This is the front half of the greeter's head, the part guests look at. Origin: the centre of the head's widest section; x right, y back, z up, mm.

The head's outer form is fixed: half width 118, half depth 101.5, dome height 118.5. A rear shell meets this part at y = 0 and a chin bowl at z = -4. Both have lips that reach 3 inside, with their outer faces 2.8 under the skin.

A dark visor, 1.6 thick, lies 1.3 under the skin and reaches 2.5 past its opening. The opening faces 25 degrees upward; it is 203 wide, 91 high at the eyes and 77 in the middle.

Inside, lugs with 3.4 holes wait at (x, z) = (±84, 4) on y = -40. The rear shell has such holes at (±16, 108) on y = -4.

Guests may push the face with 50 N, or pull the rear shell away at the crown by its antennae. We need 100 a year, indoors.

A double-curved shell with a shaped opening would need a costly mould for 100 a year, so it is printed in tough resin, sanded and painted white.

The wall is 2.5 mm, which leaves 0.3 mm to the neighbours' lips. The seams are 0.3 mm wide as well.

The visor goes in from behind. A rebate leaves 1.2 mm of shell in front of it, plus 0.1 mm for glue, and is 0.3 mm larger than the visor all round. The shell thus hides the visor's trimmed edge. The opening is cut square to the curved wall and bevelled by 0.6 mm, so its rim looks even all the way round.

Four 8 mm bosses take bonded M3 brass inserts, which stand repeated opening better than threads in resin. The two at the crown are stretched upward until they merge with the dome, because they hold the halves together when someone pulls an antenna. All bosses start 1.2 mm under the skin.

CAD program (CadQuery, mm):

```python
"""Face shell."""

import math
import cadquery as cq

WALL = 2.5                              # shells
ROOT = 1.2                              # bosses start this far under the skin
SEAM = 0.3
BOND = 0.1                              # glue line
INSERT_D = 4
INSERT_DEPTH = 6.5
BOSS_D = 8
HEAD_A, HEAD_H = 118, 118.5
HEAD_B = 101.5
CHIN = [(0, -28.5), (30, -27.7), (55, -24.7), (80, -20.6), (100, -17.6), (111, -12.8), (116.5, -7)]     # half width, z
CHIN_SEAM_Z = -4
VISOR_RAKE = 25                         # the visor looks this far upward; its outline lies square to that
VISOR = [(0, 73.5), (22, 74), (42, 75), (60.5, 74.5), (76, 69), (89.5, 57), (98.5, 38), (101.5, 16), (98.5, 0), (89, -12), (73.5, -17.5), (55.5, -16), (36, -10.5), (18, -5.3), (0, -3.3)]
VISOR_UNDER = 1.3
VISOR_LAP = 2.5
VISOR_BEVEL = 0.6
CROWN_SCREWS = [(s * 16, 108) for s in (1, -1)]
CROWN_Y = -4
FACE_SCREWS, FACE_Y = [(s * 84, 4) for s in (1, -1)], -40


def front(y):
    """The plane at y on which a sketch reads x, z; it extrudes toward the viewer."""
    return cq.Workplane("XZ", origin=(0, y, 0))


def span(x, y, z):
    """A block between the given limits."""
    return (
        cq.Workplane("XY")
        .box(x[1] - x[0], y[1] - y[0], z[1] - z[0], centered=False)
        .translate((x[0], y[0], z[0]))
    )


def rods(plane, points, diameter, length):
    """Round bosses or holes that start on a plane."""
    return plane.pushPoints(points).circle(diameter / 2).extrude(length)


def insert_holes(plane, points):
    """Holes for bonded inserts, from a plane along its normal."""
    return rods(plane, points, INSERT_D + BOND, INSERT_DEPTH)


def inward(curve, share, depth):
    """The point at depth to the left of a flat curve."""
    way = curve.tangentAt(share)
    return curve.positionAt(share) + cq.Vector(-way.y, way.x, 0) * depth


def oval_body(profile, depth, ratio, shares):
    """Ellipses lofted along a front profile, at depth under it."""
    points = [inward(profile, share, depth) for share in shares]
    return cq.Solid.makeLoft([
        cq.Wire.assembleEdges([cq.Edge.makeEllipse(p.x, p.x * ratio, pnt=cq.Vector(0, 0, p.y))])
        for p in points
    ])


def head(depth=0.0):
    """The head as one solid, at depth under its skin: an elliptic dome on a shallow bowl."""
    dome = [(HEAD_A * math.cos(a), HEAD_H * math.sin(a)) for a in (math.radians(15 * k) for k in range(7))]
    profile = cq.Edge.makeSpline(
        [cq.Vector(p) for p in CHIN + dome],
        tangents=[cq.Vector(1, 0, 0), cq.Vector(-1, 0, 0)],
    )
    return oval_body(profile, depth, (HEAD_B - depth) / (HEAD_A - depth), [0.01 + 0.98 * k / 40 for k in range(41)])


VISOR_PLANE = cq.Plane(
    origin=(0, 0, 0),
    xDir=(1, 0, 0),
    normal=(0, -math.cos(math.radians(VISOR_RAKE)), math.sin(math.radians(VISOR_RAKE))),
)


def top_of(body, place):
    """The highest point of a body over a place, in the visor's coordinates."""
    line = cq.Edge.makeLine(
        VISOR_PLANE.toWorldCoords(cq.Vector(place.x, place.y, 0)),
        VISOR_PLANE.toWorldCoords(cq.Vector(place.x, place.y, 200)),
    )
    hits = [VISOR_PLANE.toLocalCoords(v.Center()) for v in line.intersect(body).Vertices()]
    return max(hits, key=lambda hit: hit.z)


def visor_outline(lap=0.0):
    points = [*VISOR[::-1], *[(-x, v) for x, v in VISOR[1:-1]]]
    line = cq.Edge.makeSpline([cq.Vector(p) for p in points], periodic=True)
    return cq.Edge.makeSpline([inward(line, k / 60, -lap) for k in range(60)], periodic=True)


def visor_cone(under, lap=0.0):
    """From the head's centre through the visor's outline at a depth under the skin, so that an edge cut by it stands square to its wall."""
    skin, line, count = head(under), visor_outline(lap), 60
    rim = [top_of(skin, line.positionAt(k / count)) for k in range(count)]
    sections = []
    for depth in (20, 120):
        points = [VISOR_PLANE.toWorldCoords(p * (depth / p.z)) for p in rim]
        edge = cq.Edge.makeSpline(points, periodic=True, parameters=[float(k) for k in range(count + 1)])
        sections.append(cq.Wire.assembleEdges([edge]))
    return cq.Solid.makeLoft(sections, True)


# the visor's rebate
outline = cq.Wire.assembleEdges([visor_outline(VISOR_LAP + SEAM)])
prism = cq.Solid.extrudeLinear(outline, [], cq.Vector(0, 0, 100))
prism = prism.moved(cq.Location(VISOR_PLANE) * cq.Location(cq.Vector(0, 0, 20)))
rebate = cq.Workplane(obj=prism).intersect(head(VISOR_UNDER - BOND))

bosses = (
    rods(front(FACE_Y), FACE_SCREWS, BOSS_D, 50)
    .union(
        front(CROWN_Y)
        .pushPoints([(x, z + BOSS_D) for x, z in CROWN_SCREWS])
        .slot2D(3 * BOSS_D, BOSS_D, 90)
        .extrude(2 * BOSS_D)
    )
    .intersect(head(ROOT))
)

part = (
    span((-130, 130), (-110, -SEAM / 2), (CHIN_SEAM_Z + SEAM / 2, 130))
    .intersect(head())
    .cut(head(WALL))
    .cut(visor_cone(VISOR_BEVEL))
    .cut(rebate)
    .union(bosses)
    .cut(insert_holes(front(FACE_Y), FACE_SCREWS))
    .cut(insert_holes(front(CROWN_Y), CROWN_SCREWS))
)

skin = max(part.faces().vals(), key=lambda face: face.Area())
result = part.newObject(skin.innerWires()[0].Edges()).chamfer(VISOR_BEVEL)
```
